- Guides the carriage of a hand-driven vacuum manipulator on one of two upright rods. It alone fixes the carriage sideways; the guide on the second rod floats that way.
- Rod: hardened stainless steel, ground to 19.02 mm.
- Heights are from the carriage's underside. The carriage is 12.7 mm thick and clamps the part in a slit 28.6 H7 bore.
- 50.5 mm below, on the probe's side, a brace bears on it with a 28.58 mm saddle. The brace's radial M4 screw reaches 4 mm in past the saddle.
- Room along the rod, travel allowed for: 62.3 mm below to 20.7 mm above.
- The load hangs 84 mm in front of the rods and must sink by itself at a friction of 0.15.
- Worst tilt, unit on its side: 44 N x 284 mm from the probe and, at right angles to it, 70 N x 89 mm from air: together 14 N m.
- Bakes at 200 °C spoil the grease, which is renewed in place.
- 100 a year.

Tilt decides the length. To sink freely at a friction of 0.15 the guide must be longer than 2 x 0.15 x 84 = 25 mm. The room is 83 mm, and I use 76.2 mm of it. Then 14 N m presses the ends with only 6 x 14,000 / (76.2² x 19.05) = 0.8 MPa.

It is turned from CuSn12 bronze, which runs well on a hardened rod. The bore is 19.05 mm, for 0.03 mm of play, and is honed after the cross holes are cut, so no burr is left to score the rod. The outside is 28.58 mm, to slide into the carriage before it is clamped.

Two grooves inside, 3 mm wide, hold grease. They start 22 mm from the ends, which leaves the most heavily pressed stretches free of grooves. Each is filled through a 2 mm hole at the back, opposite the brace, and both holes lie below the carriage, where they can be reached.

The brace's M4 thread goes through the 4.8 mm wall; its screw stops 0.8 mm short of the bore.

The part in CadQuery (millimetres):

```python
"""Sleeve. After each bake, grease is pressed into its two grooves through the holes at the back.

Origin on the rod's axis in the lower end, 57.15 below the carriage's underside; +Z is up, and the brace lies toward +X.
"""

import cadquery as cq

PLATE = 12.7
BREAK = 0.3
PRESS = 0.02
ROD_D = 19.05
CARRIAGE_TOP = 94.5
CARRIAGE_Z = CARRIAGE_TOP - PLATE
SLEEVE_D, SLEEVE_L, SLEEVE_PROUD = 28.6, 76.2, 6.35
SLEEVE_Z = CARRIAGE_TOP + SLEEVE_PROUD - SLEEVE_L
GREASE_GROOVE_D, GREASE_GROOVE_W, GREASE_GROOVE_AT, GREASE_HOLE_D = 21, 3, 22, 2
GREASE_Z = (GREASE_GROOVE_AT + GREASE_GROOVE_W / 2, SLEEVE_L - GREASE_GROOVE_AT - GREASE_GROOVE_W / 2)
HEEL_SCREW_DROP = 50.5
SLEEVE_TAP_AT = CARRIAGE_Z - HEEL_SCREW_DROP - SLEEVE_Z

sleeve = (
    cq.Workplane("XY")
    .circle((SLEEVE_D - PRESS) / 2)
    .circle(ROD_D / 2)
    .extrude(SLEEVE_L)
    .edges("%CIRCLE")
    .chamfer(BREAK)
)

for z in GREASE_Z:
    groove = (
        cq.Workplane("XY", origin=(0, 0, z - GREASE_GROOVE_W / 2))
        .circle(GREASE_GROOVE_D / 2)
        .extrude(GREASE_GROOVE_W)
    )
    sleeve = sleeve.cut(groove)

grease_holes = (
    cq.Workplane("YZ")
    .pushPoints([(0, z) for z in GREASE_Z])
    .circle(GREASE_HOLE_D / 2)
    .extrude(-SLEEVE_D / 2)
)
tap = cq.Workplane("YZ").center(0, SLEEVE_TAP_AT).circle(4 / 2).extrude(SLEEVE_D / 2)  # M4 for the brace

result = sleeve.cut(grease_holes).cut(tap)
```
